In a motor-driven pipette, this part carries the stroke from the drive down to the bar that holds the pistons. It also has to house the return spring.

Heights are from the bar's top face, with the drive at home. A brass bush, 5.0 mm across, rises from the bar to 10.9; join to it. The drive's flat steel face is at 54.7. A magnet, 5 mm across and 4 high, must end flush there and hold on to it with 6 N.

The return spring is 4.5 mm outside, 66.5 long when free and 25.8 when fitted. It stands on the head of a fixed shaft, also 4.5 across, and pushes up against the magnet with up to 5.8 N. Over the stroke, the head's underside comes down to 11.4 above the bar.

The narrowest place that the part passes is a 7.3 mm bore. The drive can push with 15 N. Quantity: 6,000 a year.

A spring fifteen times as long as it is wide buckles unless something guides it. A tube does that and carries the push as well.

Stock stainless tube of 6 × 0.6 mm fits the 7.3 mm bore with 0.6 mm all round. Its 4.8 mm bore leaves 0.15 mm beside spring and shaft head. The load hardly matters: 15 N on the 8.4 mm² left at the sockets is 1.8 MPa.

The tube is sawn to 54.7 mm, and both ends are drilled and reamed to 5.03 mm in a jig. That takes only 0.115 mm from the wall, and gives a close film for retaining compound. The lower socket is 11.2 mm deep, 0.3 more than the bush needs, so the tube stands on the bar and not on the bush. It also ends just below the shaft head's lowest place.

The upper seat is 4 mm deep, which sets the magnet flush. The drive then pushes on the tube's end too. When it pulls, magnet and spring together load the bond with 12 N on 63 mm², or 0.2 MPa.

The model, in build123d:

```python
"""Pushrod. A tube that guides the return spring, reamed for the bush at one end and for the magnet at the other"""

from build123d import *

BUSH_L = 17
BUSH_FLANGE = 3.6
PUSHROD_D = 6
PUSHROD_WALL = 0.6
PUSHROD_SEAT_D = 5.03
MAGNET_H = 4
BAR_Y = 35.6
BAR_WEB = 2.5
BUSH_TOP_Y = BAR_Y - BUSH_FLANGE + BUSH_L
BAR_TOP_Y = BAR_Y + BAR_WEB
SLIDER_Y = 92.8


def turned(*points):
    """A solid of revolution about Z, from (radius, z) points."""
    with BuildPart() as part:
        with BuildSketch(Plane.XZ):
            Polygon(*points, align=None)
        revolve(axis=Axis.Z)
    return part.part


length, socket, seat, bore = SLIDER_Y - BAR_TOP_Y, BUSH_TOP_Y + 0.3 - BAR_TOP_Y, PUSHROD_SEAT_D / 2, PUSHROD_D / 2 - PUSHROD_WALL

result = turned((seat, 0), (PUSHROD_D / 2, 0), (PUSHROD_D / 2, length), (seat, length), (seat, length - MAGNET_H), (bore, length - MAGNET_H), (bore, socket), (seat, socket))
```
